- Wall across the inside of a drone's hood. It keeps warm air leaving the lithium battery from the inlets of its two fans.
- Datum: x from the centreline, z from the ground.
- Bottom: deck at z 1,112, with two rails 25 wide and 12 high at x ±123. Upright deck tabs curve up from x ±223 to z 1,144.
- Fans pass through: 172 × 150 mm with 74 mm corners, at x ±95, z 1,206.
- Each side, four leads of up to 4.5 mm at 9 mm pitch pass at x ±120, z 1,398.
- Behind the wall, against its rear face: the turned-down front rim of the battery's lid, flat from z 1,290 to 1,302 and out to x ±216.
- The hood drops over it from above: inside x ±232 at its lower edge, ±244 near the top; roof at about z 1,450. Level with the wall, a screw through each side of the hood ends at x ±228, z 1,286. Strips on the hood reach in to x ±218 in front of the wall.
- 10 a year.

A sheet-metal wall would need seals at every edge. Soft foam is wall and seal in one, so I laser cut it from 12 mm closed-cell, flame-retardant sheet; closed cells also take up no water.

The fan openings have exactly the fans' outline, so the foam closes round them but doesn't grip. Glue on the rim of the battery's lid holds the wall. Notches 26 mm wide fit over the rails. The top edge at z 1,451 just presses on the roof, with 40 mm corners to follow the hood's shoulder.

The sides can't touch the hood, which is narrower at the bottom than at the top and has to pass over them. They stop at x ±227, 5 mm clear of the hood's lower edge, and overlap the hood's strips by 9 mm. The ends of the hood's two screws pass them with only 1 mm, so the hood has to come down straight, or the screws drag along the foam. Near the deck they taper in to ±220 to miss the tabs. Each group of leads gets a slot of 42 × 12 mm.

The part in FreeCAD (millimetres):

```python
"""Air dam, drawn lying flat: x from the centreline, y the height above the ground, z toward the front."""

import FreeCAD as App
import Part
from FreeCAD import Vector

SIDES = (1, -1)
UP = Vector(0, 0, 1)


def grid(xs, ys):
    return [(x, y) for x in xs for y in ys]


def pm(*values):
    return [s * v for v in values for s in SIDES]


ARM_Z = 1062
SOCKET_H = 47
DECK_T = 3
UPPER_Z = ARM_Z + SOCKET_H
PILLARS = grid(pm(123), (-400, 280))
PACK_RAIL = (25, 12)
PACK_Z = UPPER_Z + DECK_T + PACK_RAIL[1]
MODULE_X = 95
FAN = (172, 150, 51)
FAN_Z = 82
DAM_X = 227
DAM_TOP = 1451
DAM_HOLE = (120, 1398)


def rounded_rectangle(x, y, w, h, r):
    """A face centred on (x, y), w by h, with corners of radius r."""
    corners = [(1, 1), (-1, 1), (-1, -1), (1, -1)]
    arcs = [
        Part.makeCircle(r, Vector(x + u * (w / 2 - r), y + v * (h / 2 - r), 0), UP, 90 * i, 90 * (i + 1))
        for i, (u, v) in enumerate(corners)
    ]
    edges = []
    for arc, following in zip(arcs, arcs[1:] + arcs[:1]):
        start = arc.valueAt(arc.LastParameter)
        end = following.valueAt(following.FirstParameter)
        edges += [arc, Part.LineSegment(start, end).toShape()]
    return Part.Face(Part.Wire(edges))


def symmetric(half):
    return half + [(-x, y) for x, y in half[::-1]]


FAN_SHAPE = (*FAN[:2], FAN[1] / 2 - 1)

# foam round the fans, which keeps the battery's warm air from their inlets; seen from the front
t = 12
outline = symmetric([
    *[(PILLARS[0][0] + u * (PACK_RAIL[0] + 1) / 2, PACK_Z - v * PACK_RAIL[1]) for u, v in ((-1, 1), (-1, 0), (1, 0), (1, 1))],
    (DAM_X - 7, PACK_Z - PACK_RAIL[1]),
    (DAM_X, PACK_Z + 40),
    (DAM_X, DAM_TOP),
])
cuts = [
    *[(x, PACK_Z + FAN_Z, *FAN_SHAPE) for x in pm(MODULE_X)],
    *[(x, DAM_HOLE[1], 42, 12, 5) for x in pm(DAM_HOLE[0])],
]

points = [Vector(x, y, 0) for x, y in outline]
piece = Part.Face(Part.makePolygon(points + points[:1])).extrude(UP * t)

top_corners = [
    e for e in piece.Edges
    if abs(abs(e.CenterOfMass.x) - DAM_X) < 0.01 and abs(e.CenterOfMass.y - DAM_TOP) < 0.01
]
piece = piece.makeFillet(40, top_corners)

for c in cuts:
    piece = piece.cut(rounded_rectangle(*c).extrude(UP * t))

result = piece
Part.show(result)
```
